- Holds a sealed junction box inside the body of an underwater robot, so that the box's front stands in an opening of the rear wall.
- The box is 140 wide, 100 high and 60 deep, and weighs about 4 kg. Its flat back faces forward, 58 mm inside the rear wall's outer face.
- The back has two M8 threads, 112 mm apart and 54 mm above the steel floor.
- The opening leaves 1 mm all round the box. Floor and wall are welded, so their places scatter by about a millimetre.
- Jolts of 5 g: 200 N in any direction.
- The space floods with silty water.
- 30 are needed a year.

A plate standing on the floor behind the box is enough; nothing needs to wrap round it. It is laser-cut from 10 mm S235 and welded along its whole 140 mm foot. A 200 N jolt at the screws' height, 54 mm up, bends the foot by 10.8 N m, under 5 MPa over 2,333 mm³, so strength does not size it.

Alignment matters more. The box has only 1 mm of room in the wall, and welding uses that up. The two holes are therefore 11 mm for M8 screws, which lets the box shift 1.5 mm any way before it is tightened. Washers must bridge the wide holes.

The plate ends 16 mm above the screws, 70 mm above the floor, and leaves the box's upper part free. Its top corners have a radius of 8 mm.

The part in build123d (millimetres):

```python
"""Box bracket. It stands on the floor, against the box's back, which is z = 0. The origin lies midway between the screws, 54 above the floor, and y points down."""

from math import acos, sin, tan
from build123d import *

SIDES = (-1, 1)  # left, right
CLEAR = {3: 3.2, 4: 4.5, 6: 6.6, 8: 9, 10: 11, 12: 13.5, 20: 21, 26: 27, 30: 31}
FLOOR_Z = 290
FLOOR_T = 10
BOX_Z = 354
BOX_L = 140
BOX_BOLTS = [(s * 56, 0) for s in SIDES]
BOX_BRACKET_T = 10


def joined(runs):
    """A face bounded by arcs (start, middle, end) and the straight lines between them."""
    edges = []
    for (a, mid, b), following in zip(runs, runs[1:] + runs[:1]):
        if (a - b).length > 1e-6:
            edges.append(Edge.make_three_point_arc(a, mid, b))
        if (b - following[0]).length > 1e-6:
            edges.append(Edge.make_line(b, following[0]))
    face = Face(Wire(edges))
    return face if face.normal_at().Z > 0 else -face


def outline(*corners):
    """A polygon of corners (x, y), or (x, y, radius) where it is rounded."""
    points, runs = [Vector(*c[:2]) for c in corners], []
    for k, (corner, p) in enumerate(zip(corners, points)):
        r = corner[2] if len(corner) > 2 else 0
        back, ahead = (points[k - 1] - p).normalized(), (points[(k + 1) % len(points)] - p).normalized()
        half = acos(back.dot(ahead)) / 2
        runs.append((p + back * r / tan(half), p + (back + ahead).normalized() * (r / sin(half) - r), p + ahead * r / tan(half)) if r else (p, p, p))
    return joined(runs)


DECK_OF_BODY = FLOOR_Z + FLOOR_T

foot = BOX_Z - DECK_OF_BODY
with BuildPart() as bracket:
    with BuildSketch():
        add(outline((-BOX_L / 2, -16, 8), (BOX_L / 2, -16, 8), (BOX_L / 2, foot), (-BOX_L / 2, foot)))
        with Locations(*BOX_BOLTS):
            Circle(CLEAR[10] / 2, mode=Mode.SUBTRACT)
    extrude(amount=-BOX_BRACKET_T)

result = bracket.part
```
